Behind the rear wall of a mobile robot, this part holds two charging plates apart and sets them back, so that flat metal can't bridge them. The wall has a 64 x 144 mm upright window. From its centre, four screw holes for M4 lie 40 mm to each side and 60 mm up and down. The plates are copper, 63.4 wide, 48 high and 4 mm thick, centred 34 mm above and below the same point. Each has M4 countersunk holes 24 mm to each side of its middle, and an M5 screw in the middle that clamps a cable terminal directly to its back; the terminal reaches 15 mm from the screw. An M12 beacon receiver, 22 mm long with a 17 mm head, sits at the centre. The plates carry 15 A at up to 29.4 V, and sprung fingers press on them. The battery's charge port is dead until a charger feeds it. There is room for 130 x 190 x 40 mm. We need 50 a year.

Acetal insulates, takes threads and mills cleanly from plate. At 50 a year a mould wouldn't pay.

The block is 96 x 164 x 22 mm, which leaves a rim round the window for the four M4 threads, 12 mm deep. A 64 x 144 mm recess, 12 mm deep, continues the window. With the 4 mm plates in it, the live faces lie 8 mm below the block's face, with an open gap of 20 mm between them. Flat metal too big for the window can't reach them. A smaller piece, longer than 20 mm, still can bridge them, as no rib stands in the gap. Away from the dock that does no harm, because the charge port is dead; at the dock, the charger must cut off on a short. Still, the brief wants no bridge by flat metal at all, and the block as drawn misses that. A rib 19 mm wide and 6 mm high must be left across the whole recess, between the plates. It stands 2 mm above them, so a straight piece can't touch both. The receiver's head then sits on the rib, and 22 - 10 - 6 = 6 mm of its body comes out behind, just enough for a thin M12 nut, 6 mm high.

The floor is 10 mm thick. It takes the plates' M4 screws in through threads, and leaves 12 mm of the receiver's body behind for its nut. Behind each plate is a 32 mm hole, so that terminal and nut clamp on copper alone. Plastic in that joint would creep, and the contact would loosen and heat up. The hole's 16 mm radius clears the terminal's 15 mm reach and still leaves 6 mm of floor beside each M4 thread.

The part in build123d (millimetres):

```python
"""Dock block. The insulating recess for the charging contacts, with a window behind each for its terminal."""

from math import atan2, cos, tan
from build123d import *

PROBE_HOLE = 12.3
DOCK_WINDOW = (64, 144)
DOCK_T = 22
DOCK_RECESS = 12
CONTACT_Y = 34
DOCK_SCREWS = [(x, y) for x in (-40, 40) for y in (-60, 60)]
CONTACT_SCREWS, TERMINAL_WINDOW = [(-24, 0), (24, 0)], 32
PITCH = {3: 0.5, 4: 0.7, 5: 0.8, 6: 1, 8: 1.25}
TAP_DRILL = {3: 2.5, 4: 3.3, 5: 4.2, 6: 5, 8: 6.8}
UP = (0, 0, 1)
REAR = (1, 0, 0)
RIGHT = (0, 1, 0)
CUT, BOTH = Mode.SUBTRACT, (-1, 1)


def at(origin, z=UP, x=None):
    """A place at origin whose z points along z."""
    return Plane(origin, x or (REAR if abs(Vector(z).X) < 0.9 else RIGHT), z).location


def spots(points, z=0, way=UP):
    return [at((x, y, z), way) for x, y in points]


def trace(points, inset=0, closed=True):
    """Edges through points (x, y), with corners (x, y, radius) rounded, moved to the left by inset."""
    nodes, turns = [Vector(*p[:2]) for p in points], []
    for k, node in enumerate(nodes):
        a, b = (node - nodes[k - 1]).normalized(), (nodes[(k + 1) % len(nodes)] - node).normalized()
        if not closed:
            a, b = (b if k == 0 else a), (a if k == len(nodes) - 1 else b)
        half = atan2(a.cross(b).Z, a.dot(b)) / 2
        corner = node + Vector(UP).cross(a + b).normalized() * (inset / cos(half))
        r = points[k][2] - inset * (1 if half > 0 else -1) if len(points[k]) > 2 else 0
        back = r * tan(abs(half))
        turns.append((corner - a * back, corner + (b - a).normalized() * (r / cos(half) - r) if r else None, corner + b * back))
    edges = []
    for k, (start, middle, end) in enumerate(turns):
        if (k or closed) and (start - turns[k - 1][2]).length > 1e-6:
            edges.append(Edge.make_line(turns[k - 1][2], start))
        if middle is not None:
            edges.append(Edge.make_three_point_arc(start, middle, end))
    return edges


def outline(points, inset=0):
    face = Face(Wire(trace(points, inset)))
    return face if face.normal_at().Z > 0 else -face


def rod(d, z0, z1, on=(Location(),), mode=Mode.ADD):
    add([place * Solid.make_cylinder(d / 2, z1 - z0, Plane((0, 0, z0))) for place in on], mode=mode)


def turned(profile, on=(Location(),), mode=Mode.ADD):
    """Revolves a profile of (diameter, z) or (diameter, z, corner radius) about z."""
    section = Plane.XZ * outline([(p[0] / 2, *p[1:]) for p in profile])
    add([place * Solid.revolve(section, 360, Axis.Z) for place in on], mode=mode)


def drill(places, d, depth):
    rod(d, -depth, 0, places, CUT)


def tap(places, d, depth):
    """Blind tapped holes: the drill goes three pitches past the thread."""
    end = depth + 3 * PITCH[d]
    turned([(0, 0), (0, -end), (TAP_DRILL[d], -end), (TAP_DRILL[d], -depth), (d, -depth), (d, 0)], places, CUT)


def contact_screws():
    return [(x, side * CONTACT_Y + y) for side in BOTH for x, y in CONTACT_SCREWS]


with BuildPart() as dock:
    with BuildSketch():
        RectangleRounded(DOCK_WINDOW[0] + 32, DOCK_WINDOW[1] + 20, 6)
    extrude(amount=-DOCK_T)
    with BuildSketch():
        RectangleRounded(*DOCK_WINDOW, 6)
    extrude(amount=-DOCK_RECESS, mode=CUT)
    drill(spots([(0, side * CONTACT_Y) for side in BOTH]), TERMINAL_WINDOW, DOCK_T)
    drill(spots([(0, 0)]), PROBE_HOLE, DOCK_T)
    drill(spots(contact_screws()), 4, DOCK_T)
    tap(spots(DOCK_SCREWS), 4, 12)

result = dock.part
```
